Under each end of a robot hand's plate we need an arm that carries a guard beyond the plate's edge. At one end it also holds the pivot of the lever that ties the jaws together. Make both ends the same.

Datum: the lever's axis and the plate's underside; y points outward. The plate has holes for M8 screws at x = ±16, y = -65 and +20. The guard's flat bar, 60 wide, lies 50 below the plate and is centred on y = +165, with M8 screws from below at x = ±16. Bar and guard weigh about 5 kg.

The lever turns on a bought shoulder screw: shoulder 16 x 60, thread M12 x 18, its head's face 79 below the plate. The lever begins 51.5 below the plate. The tie bars pull on it sideways with up to 2.8 kN, 84 below the plate. Keep it light, since it counts against payload. 300 a year.

The pivot sets the depth. The pull acts 34 below the arm's face and bends the screw with 2.8 kN x 34 mm = 95 N m. Its thread should not take that, so I sink the shoulder into the arm.

With the head at 79, the 60 mm shoulder ends 19 below the plate. A bore of 16 therefore goes 31 deep from the underside, and the 19 mm above it are tapped M12, enough for the screw's 18. The bore's walls see about 60 MPa, which aluminium 6061-T6 bears.

The arm is a plain bar, 60 x 50 and 280 long. Its 50 mm bridge plate and guard without packing and leave 1.5 above the lever. It runs from 85 inside the pivot to the guard bar's outer edge at +195.

Four M8 threads from above and two from below are 20 deep. Sawn from flat bar, it needs only drilling, tapping and one bore.

The model, in build123d:

```python
"""End arm.

z = 0 is the plate's underside. The origin is the middle of the arm's top face, so the lever's axis stands at y = -55.
LEVER_Y, ARM_Y and END_Y are measured from the hand's middle. LEVER_TOP is measured from the plate's top, to the lever's bar under the 1 mm flange of its bush.
"""

from collections import namedtuple
from build123d import *

Holes = namedtuple("Holes", "face spots d depth kind sink pitch", defaults=("drill", None, None))
Seat = namedtuple("Seat", "at d floor side")
Shoulder = namedtuple("Shoulder", "d length thread thread_length head head_height key")


def grid(xs, ys):
    return [(x, y) for x in xs for y in ys]


def up(z):
    return Plane.XY.offset(z)


def down(z):
    """A face that looks down; its y runs against the piece's."""
    return Plane((0, 0, z), (1, 0, 0), (0, 0, -1))


def turned_over(spots):
    return [(x, -y) for x, y in spots]


ORIGIN = (0, 0)
LEAD_IN = 0.8
HANGING = (Align.CENTER, Align.CENTER, Align.MAX)
PITCH = {3: 0.5, 4: 0.7, 5: 0.8, 6: 1, 8: 1.25, 10: 1.5, 12: 1.75, 16: 2, 20: 2.5}
HAND_T = 20
LEVER_Y = 170
LEVER_SIZE = (160, 28, 25)
LEVER_TOP = -72.5
LEVER_PIN = Shoulder(16, 60, 12, 18, 24, 10, 8)
ARM_Y, ARM_SIZE, ARM_SCREWS = 225, (60, 280, 50), grid((-16, 16), (-120, -35))
END_Y = 335
BEAM_SCREWS = grid((-16, 16), [0])


def disc(d, low, high, at=ORIGIN):
    return Solid.make_cylinder(d / 2, high - low, Plane((*at, low)))


def spun(points):
    """The solid that the outline (r, z) sweeps about z."""
    return Solid.revolve(Face(Wire.make_polygon([(r, 0, z) for r, z in points])), 360, Axis.Z)


def hole_sizes(holes):
    """The pitch of a tapped hole, and the size and depth of the drill that comes first."""
    if holes.kind == "tap":
        pitch = holes.pitch or PITCH[holes.d]
        return pitch, round(holes.d - pitch + 0.01, 1), holes.depth + 3 * pitch
    return (None, round(holes.d) - (0.5 if holes.d > 13 else 0.2), holes.depth) if holes.kind == "ream" else (None, holes.d, holes.depth)


def drill(*sets):
    """Cuts sets of holes, with their counterbores and drill points, into the piece that is being built."""
    tools = []
    for holes in sets:
        _, core, deep = hole_sizes(holes)
        mouth = [(holes.sink[0] / 2, 0), (holes.sink[0] / 2, -holes.sink[1]), (holes.d / 2, -holes.sink[1])] if holes.sink else [(holes.d / 2, 0)]
        end = [(core / 2, -holes.depth)] * (core < holes.d) + [(core / 2, -deep)] * (deep > holes.depth)
        tool = spun([(0, 0), *mouth, (holes.d / 2, -holes.depth), *end, (0, -deep - 0.3 * core)])
        tools += [holes.face.location * Pos(*spot) * tool for spot in holes.spots]
    add(tools, mode=Mode.SUBTRACT)


def mill(*seats):
    """Cuts round faces and bores into the piece that is being built."""
    for seat in seats:
        add(disc(seat.d, *sorted((seat.floor, seat.floor + seat.side * 300)), seat.at), mode=Mode.SUBTRACT)


def lead_in(*mouths):
    """Chamfers the mouths of bores, each given with the height of the face that it opens in."""
    for seat, z in mouths:
        r = seat.d / 2
        add(Pos(*seat.at) * spun([(0, z + seat.side), (r + LEAD_IN + 1, z + seat.side), (r - 1, z - seat.side * (LEAD_IN + 1)), (0, z - seat.side * (LEAD_IN + 1))]), mode=Mode.SUBTRACT)


def moved(spots, at):
    return [(x + at[0], y + at[1]) for x, y in spots]


LEVER_PIN_Z = LEVER_PIN.length - LEVER_SIZE[2] - 1.5  # its shoulder's end, over the lever's top
LEVER_PIN_SEAT = Seat((0, LEVER_Y - ARM_Y), LEVER_PIN.d, LEVER_TOP + LEVER_PIN_Z + HAND_T, -1)
ARM_HOLES = [Holes(up(0), ARM_SCREWS, 8, 20, "tap"), Holes(down(-ARM_SIZE[2]), turned_over(moved(BEAM_SCREWS, (0, END_Y - ARM_Y))), 8, 20, "tap"),
             Holes(down(-ARM_SIZE[2]), [(0, ARM_Y - LEVER_Y)], LEVER_PIN.thread, ARM_SIZE[2] + 4, "tap")]

with BuildPart() as arm:
    Box(*ARM_SIZE, align=HANGING)
    mill(LEVER_PIN_SEAT)
    lead_in((LEVER_PIN_SEAT, -ARM_SIZE[2]))
    drill(*ARM_HOLES)

result = arm.part
```
